This is the body side of a toy robot's left forearm. With the outer half, which it meets in the seam plane, it closes round the upper arm's knuckle and the hand's wrist peg. It should be possible to open it again.

Take the elbow axis as zero and measure down the forearm. The knuckle is 13.6 mm across, reaches 4.9 mm to each side of the seam, and has a hole that narrows from 7.7 mm at the seam to 7.6 mm. It must turn 90°, and the forearm must stop when straight: the upper arm offers a face there, 86° behind its own upward line. Its front face stands 46° ahead of that line.

The hand hangs at 37 mm. Its peg is 4.4 mm thick, with a flange 6.8 mm across that begins 1.8 mm above the forearm's end and is 3.25 mm high. It turns all round. Elbow and wrist must hold their pose: rubber pads in the outer half press on the knuckle's face and the flange's rim, toward this half. A child may pull the hand with 90 N.

Seen from outside the arm, no fastener should show. 200,000 a year.

Fasteners that open again and don't show mean screws from this side, so this half has the wells. There are two, at the elbow and 27.5 mm below it.

The elbow's screw tube doubles as the pivot. It is 7.2 mm at its end and 7.4 mm at the knuckle's far side, 0.2 to 0.4 mm under the knuckle's hole, and crosses the seam into the outer half. A round recess 5 mm deep clears the knuckle. A small block behind it meets the upper arm's face and stops the straight arm; the end face in front is cut to allow the 90°.

At the wrist the end wall, 1.6 mm thick, has half of a 4.6 mm bore. The flange sits behind it with 0.2 mm of play. Over the whole ring a 90 N pull gives a pressure of about 5 MPa. The end wall also bends, and that counts for more: from the ring's middle, 2.85 mm from the axis, to the side walls at about 6.5 mm, the moment is 90 / (2π x 6.5) x 3.65 = 8 N mm per mm of wall. In 1.6 mm that gives 6 x 8 / 1.6² = 19 MPa, about half of the 40 MPa at which ABS yields, so it holds.

The piece is injection moulded ABS with 1.6 mm walls, but for one place. Below the elbow, between the recess's floor and the outside, a solid ring would be 3.8 mm thick and almost 6 mm high: it would sink and slow the moulding. So it is cored out from the recess's floor, 4 mm deep and out to 6.8 mm from the elbow axis, stopping 1.6 mm short of the two end faces. That leaves a 2 mm wall, and three 1 mm ribs for the knuckle to run on, opposite the rubber pad. A lip along the seam laps the outer half.

CAD program (FreeCAD, mm):

```python
"""Left forearm inner.

The elbow axis is x = y = 0. y runs up, so the forearm's end is at y = -37; x runs toward the back.
The half is drawn from the seam, z = 0, toward +z, and mirrored at the end, so that it lies toward -z, the body's side.
"""

import math

import FreeCAD as App
import Part
from FreeCAD import Vector

WALL = 1.6
SEAM = 0.1  # each rim stands this far off the middle: screwed halves seat on their bosses and show a shadow line
LIP_IN, LIP_L = 0.9, 0.8  # behind that line the lip of one half laps a rebate in the other
UNDER, OVER = -1, 45  # forms and cuts begin under the seam and end over the crown
DRAFT, PIN_DRAFT, SHUT_OFF, CROWN = 1.2, 0.55, 3.2, 0.05
SNUG = 0.2
CLEAR_D = 2.4
BOSS_D, WELL_D, TUBE_D, SOCKET_L = 4, 4.8, 7.2, 1  # a boss seats in a socket under each screw well
FOREARM = 37
ELBOW_MAX = 90
BICEPS_FRONT, BICEPS_BACK, ELBOW_GAP = 46, 86, 18  # the faces that stop the elbow, in degrees from the upper arm, and the gap behind it
KNUCKLE_R = 6.7
KNUCKLE_W = 5
ELBOW_W = 11.6
ELBOW_CORE, ELBOW_RIBS = (6.8, 4), (262, 286, 310)  # cored out below the elbow: reach from the axis, and depth under the recess's floor; the directions of the ribs left in it
CUFF = [(-FOREARM, 0, -7.6, 7.6, 7.2, 7.2, 2, 2), (-35.4, 0.6, -8.6, 8.6, 8.1, 7.9, 2.2, 2.2), (-27, 3, -10.4, 10.2, 9.8, 8.2, 2.5, 2.3), (-20, 3, -11.6, 11.2, 10.9, 10.9, 3, 2.6),
        (-11, 3, -11.6, 11.3, 11.2, 11.2, 3, 2.6), (4, 0, -10, 10.3, 10, 10, 2.6, 2.4)]
FOREARM_SCREWS = [(0, 0, -4.4), (0, -27.5, -2)]
TUBE_TOPS = [10.5, 7.9]  # each screw's tube ends within the thickness of the skin over it
WRIST_D = 4.4


def tan(degrees):
    return math.tan(math.radians(degrees))


def polar(radius, degrees):
    return radius * math.cos(math.radians(degrees)), radius * math.sin(math.radians(degrees))


def oblong(x0, x1, y0, y1):
    return [(x0, y0), (x1, y0), (x1, y1), (x0, y1)]


def eased(lines, easing):
    """These polylines with each corner eased over that distance, as the poles of chains of parabolas: start, pole, knot, pole, ... end."""
    steps = [sum((line[i + 1] - line[i]).Length for line in lines) / len(lines) for i in range(len(lines[0]) - 1)]
    places = [(0, 0)]
    for i, step in enumerate(steps):
        first, last = (min(e / step, 0.5) if 0 < k < len(steps) else 0 for k, e in ((i, easing[i]), (i + 1, easing[i + 1])))
        straight = (1 - first - last) * step > 0.6 or not (first and last)
        if straight:
            if first:
                places.append((i, first))
            places += [(i, (first + 1 - last) / 2), (i, 1 - last)]
        else:
            places.append((i, first / (first + last)))
        if last:
            places.append((i, 1))
    return [[line[i] + (line[i + 1] - line[i]) * t for i, t in places] for line in lines]


def inset_net(net, inset):
    """The net of a form, moved inward, and carried on under the seam."""
    normals = {(i, j): (net[i + 1][j + 1] - net[i][j]).cross(net[i + 1][j] - net[i][j + 1]).normalize() for i in range(len(net) - 1) for j in range(len(net[0]) - 1)}
    rows = []
    for i, row in enumerate(net):
        moved = []
        for j, point in enumerate(row):
            near = [normals[k] for k in ((i, j), (i - 1, j), (i, j - 1), (i - 1, j - 1)) if k in normals]
            way = sum(near, Vector()).normalize()
            moved.append(point - way * (inset * len(near) / sum(way.dot(n) for n in near)))
        for end, beside in ((0, 1), (-1, -2)):
            run = moved_run = row[end] - row[beside]
            moved[end] = moved[beside] + moved_run * ((UNDER - moved[beside].z) / run.z)
        rows.append(moved)
    return rows


def form(rows, corners, inset=0.0):
    """The poles of half a sculpted body, lofted up y through rows (height, easing, [(x, z), ...] from seam to seam); corners eases the corners of each row.
    inset gives the room inside it."""
    net, easing = inset_net([[Vector(x, y, z) for x, z in points] for y, _, points in rows], inset), [row[1] for row in rows]
    for way, level in ((1, rows[0][0]), (-1, rows[-1][0])):
        def height(p):
            return way * (p.y - level) - inset - p.z * tan(DRAFT)
        kept = next(i for i in range(1, len(net)) if min(map(height, net[i])) > 0.5)
        edge = []
        for line in zip(*net):
            a, b = next((a, b) for a, b in zip(line, line[1:]) if height(b) > 0)
            edge.append(a + (b - a) * (height(a) / (height(a) - height(b))))
        net, easing = [edge, *net[kept:]][::-1], [0, *easing[kept:]][::-1]
    return eased(list(zip(*eased(net, [0, *corners, 0]))), easing)


def limb(rows, inset=0.0, easing=1.2):
    """A form with a flat side and bevelled corners, from rows (height, easing, front, back, half width, bevel along, bevel across)."""
    return form([(y, e, [(a, 0), (a + (w - c) * CROWN, w - c), (a + b, w), (z - b, w), (z - (w - c) * CROWN, w - c), (z, 0)]) for y, e, a, z, w, b, c in rows], [easing] * 4, inset)


def parabolas(poles):
    """A chain of parabolas, an edge for each."""
    edges = []
    for k in range(0, len(poles) - 1, 2):
        curve = Part.BezierCurve()
        curve.setPoles(list(poles[k:k + 3]))
        edges.append(curve.toShape())
    return edges


def spline(poles):
    """A chain of parabolas as a single smooth edge."""
    knots = [0.0, 1.0]
    for k in range(2, len(poles) - 1, 2):
        knots.append(knots[-1] + (knots[-1] - knots[-2]) * (poles[k + 1] - poles[k]).Length / (poles[k] - poles[k - 1]).Length)
    curve = Part.BSplineCurve()
    curve.buildFromPolesMultsKnots([poles[0], *poles[1::2], poles[-1]], [3] + [1] * (len(knots) - 2) + [3], knots, False, 2)
    return [curve.toShape()]


def underside(lines, curves):
    """The flat face under a form; curves makes the edges of its two rims."""
    front, back = lines[0], lines[-1]
    return Part.Face(Part.Wire([*curves(front), Part.makeLine(front[-1], back[-1]), *curves(back)[::-1], Part.makeLine(back[0], front[0])]))


def form_solid(lines):
    faces = [underside(lines, parabolas)]
    for i in range(0, len(lines) - 1, 2):
        for j in range(0, len(lines[0]) - 1, 2):
            patch = Part.BezierSurface()
            patch.increase(2, 2)
            for u in range(3):
                for v in range(3):
                    patch.setPole(u + 1, v + 1, lines[i + u][j + v])
            faces.append(patch.toShape())
    for end in (0, -1):
        arch = [line[end] for line in lines]
        faces.append(Part.Face(Part.Wire([*parabolas(arch), Part.makeLine(arch[-1], arch[0])])))
    shell = Part.makeShell(faces)
    shell.sewShape()
    return Part.makeSolid(shell)


def ring(points, z, grow=0.0):
    """An outline at level z, grown all round."""
    corners = [Vector(x, y, 0) for x, y in points]
    hand = math.copysign(1, sum(a.cross(b).z for a, b in zip(corners, corners[1:] + corners[:1])))
    ways = [(b - a).normalize() for a, b in zip(corners, corners[1:] + corners[:1])]
    outs = [Vector(w.y, -w.x, 0) * hand for w in ways]
    corners = [c + (outs[i - 1] + outs[i]) * (grow / (1 + outs[i - 1].dot(outs[i]))) for i, c in enumerate(corners)]
    corners = [Vector(c.x, c.y, z) for c in corners]
    return Part.makePolygon(corners + corners[:1])


def pad(points, z0, z1, grow=0.0, draft=DRAFT, true_at=0.0):
    """An outline raised from z0 to z1, narrowing by the draft; it has its drawn size at true_at."""
    return Part.makeLoft([ring(points, z, grow - (z - true_at) * tan(draft)) for z in (z0, z1)], True, True)


def turned(profile, at=(0, 0), seam=(0.8, 0.6)):
    """A profile of (radius, height), drawn in the direction seam and revolved about an upright axis."""
    x, y = at
    points = [Vector(x + r * seam[0], y + r * seam[1], h) for r, h in profile]
    return Part.Face(Part.makePolygon(points + points[:1])).revolve(Vector(x, y, 0), Vector(0, 0, 1), 360)


def post(at, d, z0, z1, draft=PIN_DRAFT):
    """A round boss or well, d across at z0, that widens toward z1."""
    return turned([(0, z0), (d / 2, z0), (d / 2 + (z1 - z0) * tan(draft), z1), (0, z1)], at[:2])


def peg(at, d, z0, z1, draft=PIN_DRAFT):
    """A round peg or hole, d across at z0, that narrows toward z1."""
    return post(at, d, z0, z1, -draft)


def socket(screw):
    x, y, seat = screw
    r = BOSS_D / 2 + 0.12
    return turned([(0, seat - SOCKET_L - 0.4), (r + 0.1, seat - SOCKET_L - 0.4), (r, seat), (CLEAR_D / 2, seat), (CLEAR_D / 2, seat + WALL + 0.3), (0, seat + WALL + 0.3)], (x, y))


def disc(at, r, z, dish):
    """A round cheek with a broken edge and a shallow ring in its face."""
    return turned([(0, UNDER), (r + 0.45, UNDER), (r, z - 2), (r - 1.4, z), (dish + 0.5, z), (dish, z - 0.6), (dish - 1.2, z - 0.6), (dish - 1.7, z), (0, z)], at, (0.6, -0.8))


def wedge(first, last, grow=0.0):
    """What lies between two directions from the elbow axis."""
    return pad([(0, 0), *(polar(70, first + (last - first) * k / 4) for k in range(5))], UNDER - 1, 14, grow)


def below_elbow(inset=0.0):
    return wedge(90 + BICEPS_FRONT + ELBOW_MAX, 450 - BICEPS_BACK - ELBOW_GAP, -inset)


def cuff(inset=0.0):
    rows = [(y, e, a, z, wi, b, c) for y, e, a, z, wo, wi, b, c in CUFF]
    return form_solid(limb(rows, inset)).common(below_elbow(inset))


def forearm_lip():
    """The lip along the seam."""
    rows = [(y, e, a, z, wo, b, c) for y, e, a, z, wo, wi, b, c in CUFF]
    outer, inner = (underside(limb(rows, inset), spline) for inset in (LIP_IN, WALL + 0.3))
    band = outer.cut(inner).common(Part.Face(ring(oblong(-15, 15, 3 - FOREARM, -13), UNDER)))
    low, high = -LIP_L, 0.5
    return [face.translated(Vector(0, 0, low - UNDER)).extrude(Vector(0, 0, high - low)) for face in band.Faces]


def forearm_skin():
    skin = cuff().fuse(disc((0, 0), KNUCKLE_R - 0.4, ELBOW_W, 4.3))
    skin = skin.fuse(pad([polar(r, turn) for r, turn in ((6, 90 - BICEPS_BACK), (9, 90 - BICEPS_BACK), (9.6, 85 - BICEPS_BACK - ELBOW_GAP), (6, 85 - BICEPS_BACK - ELBOW_GAP))], UNDER, 4))  # stops the straight arm
    skin = skin.cut(Part.makeBox(400, 600, 50, Vector(-200, -200, SEAM - 50)))
    return skin.fuse(forearm_lip())


def forearm_room():
    room = cuff(WALL).cut(post((0, 0), 2 * (KNUCKLE_R + WALL) + 0.6, UNDER - 1, OVER, DRAFT))
    # core out the ring below the elbow, but for 1 mm ribs that the knuckle runs on; the recess then opens over them
    reach, depth = ELBOW_CORE
    core = peg((0, 0), 2 * reach, KNUCKLE_W - 1, KNUCKLE_W + depth).common(below_elbow(WALL))
    rib = pad(oblong(4, 8, -0.5, 0.5), UNDER, OVER, draft=-PIN_DRAFT, true_at=KNUCKLE_W)
    core = core.cut([rib.rotated(Vector(0, 0, 0), Vector(0, 0, 1), turn) for turn in ELBOW_RIBS])
    return room.fuse([
        core,
        peg((0, 0), 2 * KNUCKLE_R + 1.2, UNDER, KNUCKLE_W, SHUT_OFF),
        peg((0, 0), 2 * (KNUCKLE_R - WALL), 0, ELBOW_W - 2.1, DRAFT),
        Part.makeCylinder((WRIST_D + SNUG) / 2, 4, Vector(0, -FOREARM - 1, 0), Vector(0, 1, 0)),
    ])


skin = forearm_skin()
room = forearm_room()

# the tubes round the screws' wells, then the wells, sunk from outside, and the sockets under them
tubes = [post(s, TUBE_D, s[2] - SOCKET_L, top) for s, top in zip(FOREARM_SCREWS, TUBE_TOPS)]
wells = [post(s, WELL_D, s[2] + WALL, OVER) for s in FOREARM_SCREWS]
sockets = [socket(s) for s in FOREARM_SCREWS]
half = skin.cut(room).fuse(tubes).cut(wells + sockets).removeSplitter()

result = half.mirror(Vector(0, 0, 0), Vector(0, 0, 1))
Part.show(result)
```
